When a carrier plate rolls by 90° either way, a loop of thin leads must follow it without rubbing on the drive inside. A fixed guide gives the loop something to roll on.

Datum: the roll axis, on the face of the fixed housing; angles as seen from the carrier.
- Carrier plate: turns 53.5 mm in front of that face. Three pockets in its back, 5.5 mm deep, begin 58 mm from the axis.
- A stop finger on the carrier sweeps the left side, out to 64 mm radius.
- The drive's worm lies on the right, at 0°. A screwdriver must reach the axis at 0°, 90° and 270°.
- Leads: a bundle 6 to 8 mm thick, of single leads 2 to 3.6 mm thick. Bend radius at least 60 mm round the guide; the loop folds back toward the carrier at about 21 mm. A clip holds the bundle on the guide, 6 mm from the face; its M4 screw sits at 165°, 18 mm from the face.
- The housing is 10 mm thick and open from behind.
- Vacuum; one needed.

The guide must clear a finger that sweeps to 64 mm, so its inner radius is 66 mm. A 6 mm wall puts the outside at 72 mm, above the leads' smallest bend round it.

It is an arc, not a full ring. It covers 163° on the left, round ends included, which leaves the worm's side open and keeps about 10 mm free beside the screwdriver's axis at 90° and 270°. Its ends are round. Its front rim is rounded to 0.5 mm, because the moving leads lie against it and a sharp edge would chafe them.

At 52.5 mm high it stops 1 mm short of the carrier plate; in a gap of 2 mm a single 2 mm lead can wedge. Height alone isn't enough: over the carrier's pockets, which begin 58 mm from the axis, the gap is 1 + 5.5 = 6.5 mm, which lets a 6 mm bundle through to the stop finger. The guide can't reach into pockets that turn past it. The carrier's designer is therefore asked to begin them 75 mm from the axis, 3 mm outside the guide, which makes the carrier about 0.1 kg heavier. The gap is then 1 mm everywhere, and the guide relies on that.

One piece is milled from a 6061 block. Four M3 threads, 9 mm deep in its rear edge, take vented screws from behind, so no air is trapped and no head stands in the leads' way. At 165° a narrow flat with an M4 thread seats the cable clip. It ends 24 mm from the face, just past the clip, so that the front rim keeps its round there too.

CAD program (CadQuery, mm):

```python
"""Cable drum."""

import math
import cadquery as cq


def polar(r, angle, centre=(0, 0)):
    return centre[0] + r * math.cos(math.radians(angle)), centre[1] + r * math.sin(math.radians(angle))


RAIL_SEAT = 8
BLOCK_TOP = 16
EAR_H = 25
SADDLE_Z = RAIL_SEAT + BLOCK_TOP
CROSS_BACK = 250
CROSS_TOP = CROSS_BACK - SADDLE_Z - EAR_H  # the back of the housing
CARRIER_Y = 128
CARRIER_T = 9.5
CARRIER_BACK = CARRIER_Y + CARRIER_T
ROLL_BASE_T = 10
ROLL_FACE = CROSS_TOP - ROLL_BASE_T
DRUM_R, DRUM_WALL, DRUM_ARC, DRUM_GAP, DRUM_EDGE = 72, 6, 158, 1, 0.5  # the leads' loop rolls on it, outside the drive and the stop finger
DRUM_H = ROLL_FACE - CARRIER_BACK - DRUM_GAP
DRUM_SCREWS = [polar(DRUM_R - DRUM_WALL / 2, 180 + off) for off in (-55, -30, 30, 55)]
DRUM_CLIP_ANGLE, DRUM_CLIP_R, DRUM_CLIP_Z, DRUM_FLAT_H = 165, DRUM_R - 0.5, 18, 24


def holes(plane, spots, d, depth):
    """Holes into the plane, or out of it if the depth is negative. Threads are plain, at their major diameter."""
    return cq.Workplane(plane).pushPoints(spots).circle(d / 2).extrude(-depth)


def radial(angle, r, z):
    """The plane that faces outward at that angle."""
    return cq.Plane(origin=(*polar(r, angle), z), xDir=(0, 0, 1), normal=(*polar(1, angle), 0))


start, end = 180 - DRUM_ARC / 2, 180 + DRUM_ARC / 2
mid_r, inner_r = DRUM_R - DRUM_WALL / 2, DRUM_R - DRUM_WALL

drum = (
    cq.Workplane("XY")
    .moveTo(*polar(DRUM_R, start))
    .threePointArc(polar(DRUM_R, 180), polar(DRUM_R, end))
    .threePointArc(polar(DRUM_WALL / 2, end + 90, polar(mid_r, end)), polar(inner_r, end))
    .threePointArc(polar(inner_r, 180), polar(inner_r, start))
    .threePointArc(polar(DRUM_WALL / 2, start - 90, polar(mid_r, start)), polar(DRUM_R, start))
    .close()
    .extrude(DRUM_H)
    .faces(">Z")
    .edges()
    .fillet(DRUM_EDGE)  # the moving leads lie against the front rim
)

# a flat for the clip; it ends below the rim's round
flat = (
    cq.Workplane("XY")
    .box(DRUM_WALL, DRUM_R, DRUM_FLAT_H, centered=(False, True, False))
    .translate((DRUM_CLIP_R, 0, 0))
    .rotate((0, 0, 0), (0, 0, 1), DRUM_CLIP_ANGLE)
)

result = (
    drum.cut(flat)
    .cut(holes("XY", DRUM_SCREWS, 3, -9))
    .cut(holes(radial(DRUM_CLIP_ANGLE, DRUM_CLIP_R, DRUM_CLIP_Z), [(0, 0)], 4, DRUM_WALL))
)
```
